- One of four rods that hold the two end discs of an electronics tray 245 mm apart.
- Datum: the hull's axis. The rods stand at radius 46.7 mm, at 15, 165, 220 and 320 degrees, in a tube of 52.5 mm inside radius.
- Rear end: a 3 mm disc with a 3.4 mm hole, then a flange with an M3 thread 7.5 mm deep. The flange cannot be reached from behind.
- Front end: a 3 mm disc with a 3.4 mm hole, open from the front; an M3 × 8 screw is used there.
- Load: the tray, about 0.95 kg, hangs from the flange when drawn out. That puts some 14 N of push or pull on each rod.
- Dry air. 80 a year.

The rear thread can only be reached through the tray's length, so the rod itself has to be the screw there. Hexagon bar gives a spanner its grip with no milling: it is sawn to length, and a lathe finishes the ends.

- Rear: an M3 stud, 8 mm long. It passes the 3 mm disc and enters the flange by 5 mm, and the shoulder clamps the disc. A relief of 2.3 mm diameter at the root lets the shoulder seat. 14 N on its 4.2 mm² is 3.4 MPa.
- Front: an M3 thread, 8 mm deep, for the screw's remaining 5 mm.

Bar of 5 mm across flats leaves a shoulder round the M3 and stays 2.9 mm clear of the tube. In 6061-T6 it buckles at π² × 69,000 × 37.6 / 245² = 427 N, far above the load, at a third of steel's weight.

The model, in CadQuery:

```python
"""Tie rod. z = 0 at the shoulder of its M3 stud."""

import math

import cadquery as cq

PITCH = {2: 0.4, 2.5: 0.45, 3: 0.5, 4: 0.7, 10: 1.5}
ROD_AF, ROD_L, ROD_STUD, ROD_THREAD, ROD_RELIEF = 5, 245, 8, 8, (1.15, 2)


def drilled(d, depth):
    """A tapped blind hole from z = 0 down: the thread, then the tap drill's run-out."""
    core, end = (d - PITCH[d]) / 2, depth + 2 * PITCH[d]
    return (
        cq.Workplane("XZ")
        .polyline([(0, 0), (d / 2, 0), (d / 2, -depth), (core, -depth), (core, -end), (0, -end - 0.6 * core)])
        .close()
        .revolve(360, (0, 0), (0, 1))
    )


stud = (
    cq.Workplane("XZ")
    .polyline([(0, 0), (ROD_RELIEF[0], 0), ROD_RELIEF, (1.5, ROD_RELIEF[1]), (1.5, ROD_STUD - 0.4), (1.1, ROD_STUD), (0, ROD_STUD)])
    .close()
    .revolve(360, (0, 0), (0, 1))
)

result = (
    cq.Workplane("XY")
    .polygon(6, ROD_AF / math.cos(math.pi / 6))
    .extrude(-ROD_L)
    .union(stud)
    .cut(drilled(3, ROD_THREAD).rotate((0, 0, 0), (1, 0, 0), 180).translate((0, 0, -ROD_L)))
)
```
